This is the body of a 44 g indoor quadcopter: it carries everything and keeps four 45 mm propellers off the walls. Heights are from the undersides of the motor screws' heads, 0.6 mm below the frame's own lowest faces, and positions from the centre, nose toward -y. Motors stand at x, y = ±28.6 on flat seats at 2.2 mm, each held from below by three M1.4 screws on a 6.6 mm circle, one screw facing x = 0; a 3 mm clip and the shaft's end hang 1.5 mm under each seat, and the blades turn between 11 and 15.2 mm. A 28 mm square board, set as a diamond with its underside at 13.9 mm, rides on four dampers (5 mm outside, 2.9 mm bore) 18.4 mm out along x and y, clamped from 12.6 to 16.2 mm by 1.4 mm self-tapping screws; a 63 x 16 x 6.5 mm cell slides in along y by hand, centred at 5.15 mm. Each rotor pulls 0.4 N, and the aircraft must survive 2 m falls; 50,000 are needed a year.

Falls decide the material, since 0.4 N of thrust is small. Polypropylene bends and recovers, and one injection moulding avoids joints where the hits land. Each ring has a wall of about 0.95 mm, the thinnest that fills all round, about 1.4 mm outside the blade tips, with a lip to 26.2 mm radius that meets the wall first. Six struts, about 1.8 mm wide and 1.6 mm thick, run down to each pad. The pad's 3.8 mm hole clears the clip and gives access to the shaft's end.

I want no slides in the mould. The two straps under the cell and the two bars over it are therefore staggered along y, and faces where the mould halves shut lean 3.5 degrees. Ramped pads leave 6.06 mm for the 6.5 mm cell, so the cradle grips by springing 0.44 mm. The posts are 2.9 mm thick with 1.1 mm pilot holes for the screws. The lips are cut back round the board to give it 0.7 mm of room.

CAD program (CadQuery, mm):

```python
"""Frame."""

import cadquery as cq
from math import acos, asin, atan2, cos, degrees, radians, sin, sqrt, tan

SIDES = (1, -1)
WHEELBASE = 80.8
ARM = WHEELBASE / 2 / sqrt(2)
BOARD_PATTERN = 26  # the standard whoop board square, set as a diamond
POST_AT = BOARD_PATTERN / sqrt(2)
ROTORS = {
    "front left": (1, -1, 1, 4, -69),
    "front right": (-1, -1, -1, 56, 5),
    "rear right": (-1, 1, 1, 64, 50),
    "rear left": (1, 1, -1, -8, -55),
}
DRAFT, STRUT_DRAFT, SHUT_OFF = 1.2, 0.8, 3.5  # the last where the mould's halves shut on each other
RING_TOP, RING_LOW, RING_RISE = 16, 9.9, 1.1  # the lower edge climbs from the centre outward by RING_RISE degrees
THROAT_R, MOUTH_R, FLARE_Z = 23.9, 24.9, 13
RING_WALL, LIP_R, LIP_H, LIP_EDGE = 0.9, 26.2, 0.9, 0.25  # the thinnest ring that fills all round
PAD_LOW, PAD_TOP, PAD_R, PAD_HOLE = 0.6, 2.2, 5.8, 3.8
PAD_BLENDS = (1.3, 2.5)  # within a pair of struts, and between pairs
STRUT_W, STRUT_SPREAD, STRUT_BEND, STRUT_OUT_R, STRUT_EDGE = 2.2, 20, 9.4, 25.9, 0.5
LEAD_ANGLE = 60  # the motor lead leaves between the two inner struts
DIMPLE_AT, DIMPLE_D, DIMPLE_DEEP, PIP_D = 4.1, 2.6, 0.5, 0.8  # under each pad, on the lead's side
MOTOR_PCD = 6.6
MOTOR_SCREW_CLEAR = 1.6
BRIDGE_AT, BRIDGE_R, BRIDGE_T, BRIDGE_ARC, WALL_BLEND, LIP_BLEND = 38.7, 12, 1.2, 80, 7, 3.5
WEB_AT, WEB_T, WEB_L, EYE_AT, EYE_D, EYE_HOLE = 25, 1.2, 11, 23.9, 2.6, 1
RIB_T, RIB_L, SEAT_D, SEAT_T, SEAT_TOP = 0.9, 13, 5.6, 0.8, 12.6
POST_D, POST_TOP, POST_PILOT, POST_LEAD_IN = 2.9, 16.2, 1.1, 0.2
CRADLE_W, CRADLE_WALL, CRADLE_FLOOR, CRADLE_ROOF, CRADLE_CORNER = 16, 1.1, 1.9, 8.5, 1.2
STRAP_Y, BAR_Y, BAR_T, RAIL_TOP, HANGER_T = (7, 11.4), (2.2, 6.1), 1.5, 10.6, 1.8
GRIP, GRIP_FOOT, GRIP_TOP = 0.22, (13, 3.2), (3, 1.6)  # a ramped pad on each bar and strap: the cell springs them apart by twice GRIP
BOARD_FLOAT = 0.7  # the board's room to move on its dampers
BOARD_W = 28
BOARD_Z = 13.9
CELL_T = 6.5


def polar(r, angle):
    return r * cos(radians(angle)), r * sin(radians(angle))


def turned(x, y, angle):
    c, s = polar(1, angle)
    return x * c - y * s, x * s + y * c


def mirrored(half):
    """A whole outline from its +x half, which begins and ends on the centre line."""
    return [*half, *[(-x, y) for x, y in half[-2:0:-1]]]


def duct_places():
    return [cq.Location((sx * ARM, sy * ARM, 0), (0, 0, 1), 90 - 90 * sx) for sx, sy, *_ in ROTORS.values()]


def quarter_turns():
    return [cq.Location((0, 0, 0), (0, 0, 1), 90 * k) for k in range(4)]


def copies(body, places):
    """The body at each of the places."""
    solids = body.solids().vals()
    return cq.Workplane(obj=cq.Compound.makeCompound([s.moved(place) for place in places for s in solids]))


def upright(centre, angle):
    """A vertical workplane through centre, its x axis toward angle and its y axis up."""
    x, y = polar(1, angle)
    return cq.Workplane(cq.Plane(centre, (x, y, 0), (y, -x, 0)))


def bent(corner, end, radius):
    """The start of a profile: level from the axis to the corner, then up to the end, with a bend between."""
    (x, z), turn = corner, atan2(end[1] - corner[1], end[0] - corner[0])
    reach = radius * tan(turn / 2)
    return (
        cq.Workplane("XZ")
        .moveTo(0, z)
        .lineTo(x - reach, z)
        .tangentArcPoint((x + reach * cos(turn), z + reach * sin(turn)), relative=False)
        .lineTo(*end)
    )


def bowl():
    """The air in one duct: flat over the pad, curving up along the struts, flaring at the mouth."""
    return (
        bent((THROAT_R - 0.15, PAD_TOP), (THROAT_R + 0.05, FLARE_Z), STRUT_BEND)
        .tangentArcPoint((MOUTH_R, RING_TOP), relative=False)
        .lineTo(MOUTH_R, RING_TOP + 1)
        .lineTo(0, RING_TOP + 1)
        .close()
        .revolve()
    )


def star_plan(z, inset):
    """The outline of pad and struts at height z, drawn in by inset."""
    side, end, pad = STRUT_W / 2 - inset, LIP_R + 2 - inset, PAD_R - inset
    plan = cq.Workplane("XY", origin=(0, 0, z)).moveTo(*turned(end, -side, -STRUT_SPREAD))
    for k in range(3):
        first, second, third = 120 * k - STRUT_SPREAD, 120 * k + STRUT_SPREAD, 120 * (k + 1) - STRUT_SPREAD
        for blend, strut, following in zip(PAD_BLENDS, (first, second), (second, third)):
            a, b = PAD_R + blend, STRUT_W / 2 + blend
            root, swing = sqrt(a**2 - b**2), degrees(asin(b / a))
            plan = (
                plan.lineTo(*turned(end, side, strut))
                .lineTo(*turned(root, side, strut))
                .tangentArcPoint(polar(pad, strut + swing), relative=False)
                .tangentArcPoint(polar(pad, following - swing), relative=False)
                .tangentArcPoint(turned(root, -side, following), relative=False)
                .lineTo(*turned(end, -side, following))
            )
    return plan.close().val()


def basket():
    """Motor pad and three pairs of struts, which run up the outside of the ring as ribs."""
    top = RING_TOP - LIP_H / 2
    plans = [star_plan(top, 0), star_plan(0, top * tan(radians(STRUT_DRAFT)))]
    skin = (
        bent((STRUT_OUT_R - 0.1, PAD_LOW), (STRUT_OUT_R + 0.2, top), STRUT_BEND + 2)
        .lineTo(0, top)
        .close()
        .revolve()
    )
    star = cq.Workplane(obj=cq.Solid.makeLoft(plans, True)).intersect(skin)
    under = [f for f in star.faces().vals() if f.normalAt().z < -0.015]
    edges = [e for f in under for e in f.Edges()]
    rim = [
        e for e in edges
        if sum(e.isSame(other) for other in edges) == 1 and e.Center().z < top - 0.01 and e.Length() > 0.01
    ]
    return star.newObject(rim).fillet(STRUT_EDGE)


def bridge_blend(ring_r, radius, depth):
    """The sweep from a bridge's outer face into a ring's wall or lip."""
    ring, bridge, sunk, thick = cq.Vector(ARM, ARM, 0), cq.Vector(BRIDGE_AT + BRIDGE_R, 0, 0), 0.03, 0.7
    apart, a, b = ring - bridge, BRIDGE_R + sunk - radius, ring_r - sunk + radius
    start = degrees(atan2(apart.y, apart.x) + acos((a**2 + apart.Length**2 - b**2) / (2 * a * apart.Length)))
    centre, lean = bridge + cq.Vector(*polar(a, start), 0), depth * tan(radians(DRAFT))
    return (
        upright(centre, start)
        .polyline([(radius, RING_TOP), (radius + lean, RING_TOP - depth), (radius + thick, RING_TOP - depth), (radius + thick, RING_TOP)])
        .close()
        .revolve(degrees((ring - centre).getAngle(centre - bridge)), (0, 0, 0), (0, -1, 0))
    )


def guards():
    """Four rings with a lip, still solid, joined by curved bridges outside and straight webs with an eye inside."""
    outer, depth = THROAT_R + RING_WALL, RING_TOP - RING_LOW + 1
    lean = depth * tan(radians(DRAFT))
    ring = (
        cq.Workplane("XZ")
        .moveTo(0, RING_TOP - depth)
        .lineTo(outer - 0.05, RING_TOP - depth)
        .lineTo(outer + 0.1, FLARE_Z)
        .lineTo(outer + 0.45, RING_TOP - LIP_H - 0.3)
        .lineTo(LIP_R, RING_TOP - LIP_H)
        .lineTo(LIP_R, RING_TOP - LIP_EDGE)
        .tangentArcPoint((LIP_R - LIP_EDGE, RING_TOP), relative=False)
        .lineTo(0, RING_TOP)
        .close()
        .revolve()
    )
    links = (
        upright((BRIDGE_AT + BRIDGE_R, 0, 0), 180 - BRIDGE_ARC / 2)
        .polyline([(BRIDGE_R, RING_TOP), (BRIDGE_R + lean, RING_TOP - depth), (BRIDGE_R + BRIDGE_T - lean, RING_TOP - depth),
                   (BRIDGE_R + BRIDGE_T, RING_TOP)])
        .close()
        .revolve(BRIDGE_ARC, (0, 0, 0), (0, 1, 0))
    )
    for blend in (bridge_blend(outer, WALL_BLEND, depth), bridge_blend(LIP_R, LIP_BLEND, LIP_H)):
        links = links.union(blend).union(blend.mirror("XZ"))
    web = cq.Workplane("XY", origin=(WEB_AT, 0, RING_TOP)).rect(WEB_T, WEB_L).extrude(-depth, taper=DRAFT)
    eye = cq.Solid.makeCone(EYE_D / 2 - lean, EYE_D / 2, depth, cq.Vector(EYE_AT, 0, RING_TOP - depth), cq.Vector(0, 0, 1))
    links = links.union(web).union(cq.Workplane(obj=eye))
    below = (
        cq.Workplane("XZ")
        .polyline([(0, 0), (WHEELBASE, 0), (WHEELBASE, RING_LOW + WHEELBASE * tan(radians(RING_RISE))), (0, RING_LOW)])
        .close()
        .revolve()
    )
    return copies(ring, duct_places()).union(copies(links, quarter_turns())).cut(below)


def grip_pad(high):
    return cq.Workplane("XY").rect(*GRIP_FOOT).workplane(offset=high).rect(*GRIP_TOP).loft()


def trough(low_half, top_half, low, corner):
    """A bar along y up to RAIL_TOP, with its lower corners rounded."""
    section = (
        cq.Sketch()
        .polygon([(-low_half, low), (low_half, low), (top_half, RAIL_TOP), (-top_half, RAIL_TOP), (-low_half, low)])
        .vertices("<Y")
        .fillet(corner)
    )
    return cq.Workplane("XZ").placeSketch(section).extrude(STRAP_Y[1], both=True)


def cradle():
    """Two straps below the cell and two bars above it, staggered so that the mould halves form them."""
    half = CRADLE_W / 2 + CRADLE_WALL
    lean, slope = RAIL_TOP * tan(radians(STRUT_DRAFT)), tan(radians(SHUT_OFF))
    side_view = (
        cq.Workplane("YZ")
        .polyline(mirrored([(0, CRADLE_ROOF), (STRAP_Y[0], CRADLE_ROOF), (STRAP_Y[0] + slope * CRADLE_ROOF, 0), (STRAP_Y[1] - slope * RAIL_TOP, 0),
                            (STRAP_Y[1], RAIL_TOP), (0, RAIL_TOP)]))
        .close()
        .extrude(CRADLE_W, both=True)
    )
    bar = (
        cq.Workplane("XY")
        .box(CRADLE_W + CRADLE_WALL, BAR_Y[1] - BAR_Y[0], BAR_T, centered=(True, True, False))
        .union(grip_pad(CRADLE_FLOOR + CELL_T - GRIP - CRADLE_ROOF))
    )
    return (
        trough(half - lean, half + lean, PAD_LOW, CRADLE_CORNER + 0.6)
        .cut(trough(CRADLE_W / 2, CRADLE_W / 2 + lean, CRADLE_FLOOR, CRADLE_CORNER))
        .intersect(side_view)
        .union(copies(bar, [cq.Location((0, side * sum(BAR_Y) / 2, CRADLE_ROOF)) for side in SIDES]))
        .union(copies(grip_pad(GRIP), [cq.Location((0, side * sum(STRAP_Y) / 2, CRADLE_FLOOR)) for side in SIDES]))
    )


def between_rings(z):
    """The well for the board, from z up: it clears the rings' lips and has draft below them."""
    under = RING_TOP - LIP_H
    lip = (
        cq.Workplane("XZ")
        .polyline([(0, 0), (LIP_R + under * tan(radians(SHUT_OFF)), 0), (LIP_R, under), (LIP_R, RING_TOP + 2), (0, RING_TOP + 2)])
        .close()
        .revolve()
    )
    return (
        cq.Workplane("XY", origin=(0, 0, z))
        .rect(2 * EYE_AT, 2 * EYE_AT)
        .extrude(RING_TOP + 1 - z, taper=-SHUT_OFF)
        .cut(copies(lip, duct_places()))
    )


def board_room():
    """Hangers, ribs and lips stand back from the board's edge."""
    return (
        cq.Workplane("XY", origin=(0, 0, BOARD_Z - BOARD_FLOAT))
        .rect(BOARD_W + 2 * BOARD_FLOAT, BOARD_W + 2 * BOARD_FLOAT)
        .extrude(POST_TOP - SEAT_TOP, taper=-SHUT_OFF)
        .rotate((0, 0, 0), (0, 0, 1), 45)
    )


def dimple():
    """A shallow dish with a pip in its middle, opening downward from z = 0."""
    run = (DIMPLE_D - PIP_D) / 2
    r, half_arc = (run**2 + DIMPLE_DEEP**2) / (2 * DIMPLE_DEEP), atan2(DIMPLE_DEEP, run)
    return (
        cq.Workplane("XZ")
        .moveTo(PIP_D / 2, DIMPLE_DEEP)
        .threePointArc((PIP_D / 2 + r * sin(half_arc), DIMPLE_DEEP - r + r * cos(half_arc)), (DIMPLE_D / 2, 0))
        .lineTo(0, 0)
        .lineTo(0, DIMPLE_DEEP / 2)
        .lineTo(PIP_D / 2 - 0.1, DIMPLE_DEEP / 2)
        .close()
        .revolve()
    )


def make_frame():
    top = RING_TOP - LIP_H / 2
    # whatever meets a ring under its lip rises to the lip
    tie = cq.Workplane("XY", origin=(POST_AT, 0, top)).rect(RIB_T + 0.2, RIB_L).extrude(RAIL_TOP - top, taper=DRAFT)
    ties = copies(tie, quarter_turns()).cut(between_rings(SEAT_TOP))
    hangers = (
        cq.Workplane("XY", origin=(0, 0, top))
        .rarray(CRADLE_W + 5, 2 * STRAP_Y[1] - HANGER_T + 0.8, 2, 2)
        .rect(4, HANGER_T)
        .extrude(CRADLE_ROOF - top, taper=DRAFT)
        .cut(between_rings(RAIL_TOP))
    )

    rib = cq.Workplane("XY", origin=(POST_AT, 0, RAIL_TOP)).box(
        EYE_AT - POST_AT, RIB_T, SEAT_TOP - RAIL_TOP, centered=(False, True, False)
    )
    stem = cq.Workplane("XY", origin=(POST_AT, 0, RAIL_TOP)).circle(POST_D / 2).extrude(SEAT_TOP - RAIL_TOP)
    seat = cq.Workplane("XY", origin=(POST_AT, 0, SEAT_TOP)).circle(SEAT_D / 2).extrude(-SEAT_T)
    pin = cq.Solid.makeCone(
        POST_D / 2 + 0.05, POST_D / 2 - 0.05, POST_TOP - SEAT_TOP, cq.Vector(POST_AT, 0, SEAT_TOP), cq.Vector(0, 0, 1)
    )
    post = rib.union(stem).union(seat).union(cq.Workplane(obj=pin)).edges(">Z").chamfer(POST_LEAD_IN)

    motor_holes = (
        cq.Workplane("XY")
        .circle(PAD_HOLE / 2)
        .polarArray(MOTOR_PCD / 2, LEAD_ANGLE, 360, 3)
        .circle(MOTOR_SCREW_CLEAR / 2)
        .extrude(POST_TOP)
    )
    pilots = cq.Workplane("XY").polarArray(POST_AT, 0, 360, 4).circle(POST_PILOT / 2).extrude(POST_TOP)
    eyes = cq.Workplane("XY").polarArray(EYE_AT, 0, 360, 4).circle(EYE_HOLE / 2).extrude(POST_TOP)

    dimple_places = [on_motor(m, PAD_LOW - PAD_TOP) * cq.Location((-DIMPLE_AT, 0, 0)) for m in ROTORS.values()]
    return (
        guards()
        .union(copies(basket(), duct_places()))
        .union(cradle())
        .union(ties)
        .union(hangers)
        .cut(board_room())
        .cut(copies(dimple(), dimple_places))
        .union(copies(post, quarter_turns()))
        .cut(copies(bowl(), duct_places()))
        .cut(copies(motor_holes, duct_places()))
        .cut(pilots)
        .cut(eyes)
    )


def on_motor(rotor, z=0.0):
    """A motor's own frame, its lead toward -x, turned so that the lead runs in between the inner struts."""
    sx, sy, *_ = rotor
    return cq.Location((sx * ARM, sy * ARM, PAD_TOP + z), (0, 0, 1), sy * (90 - sx * (90 - LEAD_ANGLE)))


result = make_frame()
```
